A glass code disc must turn with a motor shaft, square and centred. This hub joins the two. Heights are in mm from the shaft's shoulder.

- Shaft: shoulder 12 across; stub 7.98 across and 6.2 long, with an M3 thread in its end. A slot 2.05 wide, its floor 2.9 from the axis, takes a 2 mm pin, 4 long, centred at 2.5.
- Disc: 38 across, bore 12.1, 1 thick. Its upper face must lie at 7.5. The track's radius is 15.5.
- A ring magnet, 18 x 12.1 x 1, lies on the disc.
- A fixed floor round the hub has a 16.9 hole and reaches up to 1.5. A board starts at 10; the screw's head may pass through its 7 hole.
- Speed up to 5,000 rpm, at about 105 °C.
- Quantity: 20,000 a year.

Run-out is what matters: 0.01 mm at the 15.5 mm track is already 2 arcmin. So bore, disc seat and nose are cut in one chucking, from 6061-T6 bar, which turns easily and adds little inertia.

That alone doesn't centre the track. The disc has 0.1 mm of play on the nose, so it can sit 0.05 mm off, which is 11 arcmin. It is therefore glued on with the hub on a mandrel, where a camera centres the track within 0.01 mm before the glue sets. The bore's 0.02 mm of play on the stub can add another 0.01 mm, or 2 arcmin; the encoder learns the run-out that remains once the motor is built.

The disc's seat is at 6.5 mm, which puts its upper face at 7.5. A flange 21 mm across and 1.5 mm thick backs the glass. Below it the body narrows to 14 mm and runs free in the 16.9 mm hole. The 12 mm nose rises 2 mm, just enough for disc and magnet.

The 8 mm bore is 6.5 mm deep, 0.3 more than the stub, so the M3 screw pulls the hub onto the shaft's shoulder and not onto the stub's end.

A hole reamed to 1.98 mm grips the pin. Pressed in flush, the pin stands 1 mm into the bore and clears the slot's floor by 0.1 mm.

CAD program (CadQuery, mm):

```python
"""Disc hub."""

import cadquery as cq

LEAD_IN = 0.5
DOWEL_REAM = 1.98
HUB_PIN_AT = 2.5
HUB_PIN_L = 4
HUB_D, HUB_BORE, HUB_FLANGE_D, HUB_FLANGE_T, HUB_SEAT, HUB_NOSE_D, HUB_L, HUB_HOLE = 14, 8, 21, 1.5, 6.5, 12, 8.5, 3.4


def profile(corners):
    """Half a section (r, z), to revolve about Z."""
    return cq.Workplane("XZ").polyline(corners).close()


def top_face(height):
    """A plane at a height over the axis, facing +Y, with its x along Z; the pin's hole is drilled from it."""
    return cq.Workplane(cq.Plane(origin=(0, height, 0), xDir=(0, 0, 1), normal=(0, 1, 0)))


under, bore = HUB_SEAT - HUB_FLANGE_T, HUB_BORE / 2
hub = profile([(bore + LEAD_IN, 0), (HUB_D / 2, 0), (HUB_D / 2, under), (HUB_FLANGE_D / 2, under), (HUB_FLANGE_D / 2, HUB_SEAT),
               (HUB_NOSE_D / 2, HUB_SEAT), (HUB_NOSE_D / 2, HUB_L - 0.3), (HUB_NOSE_D / 2 - 0.3, HUB_L), (HUB_HOLE / 2, HUB_L),
               (HUB_HOLE / 2, HUB_SEAT), (bore, HUB_SEAT), (bore, LEAD_IN)]).revolve(360, (0, 0, 0), (0, 1, 0))
hub = hub.copyWorkplane(top_face(HUB_D / 2)).pushPoints([(HUB_PIN_AT, 0)]).hole(DOWEL_REAM, HUB_PIN_L)

result = hub
```
